The face of a video-call robot is a touch screen in a frame, and this is the frame. Datum: the screen's centre.

- Screen: 229 x 149 x 4.5, lit area about 217 x 136, held by 0.5 mm double-sided foam round its front edge. Its controller, 55 x 40, stands 4 mm out of its back; the housing is hollow there.
- The housing behind has an outline of 245 x 156 with 6 mm corners. Six M2.5 x 8 screws come through its 4 mm rim from the rear, at 118.5 left and right, on the middle line and 66 above and below.
- No screws may show in front, and nothing may press on the screen from behind.
- Visitors touch and bump the edges.
- The face comes off for repairs.
- Printer bed 250 mm square; 400 a year.

The outline leaves 8 mm beside the screen but only 3.5 above and below, so the sides carry all six inserts.

The frame is 8 thick. From behind, a pocket of 229.6 x 149.6 goes 6 deep and leaves a 2 mm lip round a window of 219 x 138. The lip covers the screen's edge by 5 or more, enough to stick the foam to, and the whole lit area shows. Foam and screen take 5 of the 6 mm, so the screen's back lies 1 mm below the rear face and the housing's rim cannot press on it. Only the controller stands out of the rear face, by 3 mm, into the housing's hollow.

Each insert hole is 5.5 deep and leaves 2.5 mm of face in front. About 2 mm of wall remains either side of it.

It is PETG, printed solid with its face on the bed. The outer front edges have a 1 mm chamfer, since hands meet them.

The model, in FreeCAD:

```python
"""Bezel. The origin is the head's tilt axis: the screen's centre lies at x = 0, z = 58, and the front face at y = -80, facing -y."""

import FreeCAD as App
import Part
from FreeCAD import Vector

INSERT_L = {2: 4, 2.5: 4, 3: 6, 4: 8, 5: 8}
HEAD, HEAD_Z, HEAD_FACE, HEAD_CORNER = (245, 156), 58, -80, 6
BEZEL_T = 8
BEZEL_LIP = 2
WINDOW = (219, 138)
SCREEN = (229, 149, 4.5)
BEZEL_SCREWS = [(x, HEAD_Z + z) for x in (-118.5, 118.5) for z in (-66, 0, 66)]
Y = Vector(0, 1, 0)
HEAD_SPLIT = HEAD_FACE + BEZEL_T


def bores(d, points, way, depth, lead_in=0):
    tools = []
    for p in points:
        tools.append(Part.makeCylinder(d / 2, depth, p, way))
        if lead_in:
            tools.append(Part.makeCone(d / 2 + lead_in, d / 2, lead_in, p, way))
    return tools


def insert_holes(m, points, way):
    """Seats of heat-set inserts, with room for the melt under them."""
    return bores(m + 1, points, way, INSERT_L[m] + 1.5, 0.3)


def head_plate(y, size, t, r=HEAD_CORNER):
    """A plate with rounded corners, from y towards the front."""
    w, h = size
    plate = Part.makeBox(w, t, h, Vector(-w / 2, y - t, HEAD_Z - h / 2))
    corners = [e for e in plate.Edges if e.BoundBox.YLength > t / 2]
    return plate.makeFillet(r, corners)


bezel = head_plate(HEAD_SPLIT, HEAD, BEZEL_T)
front_edges = [e for e in bezel.Edges if abs(e.CenterOfMass.y - HEAD_FACE) < 0.01]
bezel = bezel.makeChamfer(1, front_edges)
bezel = bezel.cut(head_plate(HEAD_SPLIT, WINDOW, BEZEL_T, 1))
bezel = bezel.cut(head_plate(HEAD_SPLIT, (SCREEN[0] + 0.6, SCREEN[1] + 0.6), BEZEL_T - BEZEL_LIP, 0.5))
for tool in insert_holes(2.5, [Vector(x, HEAD_SPLIT, z) for x, z in BEZEL_SCREWS], Y * -1):
    bezel = bezel.cut(tool)

result = bezel.removeSplitter()
Part.show(result)
```
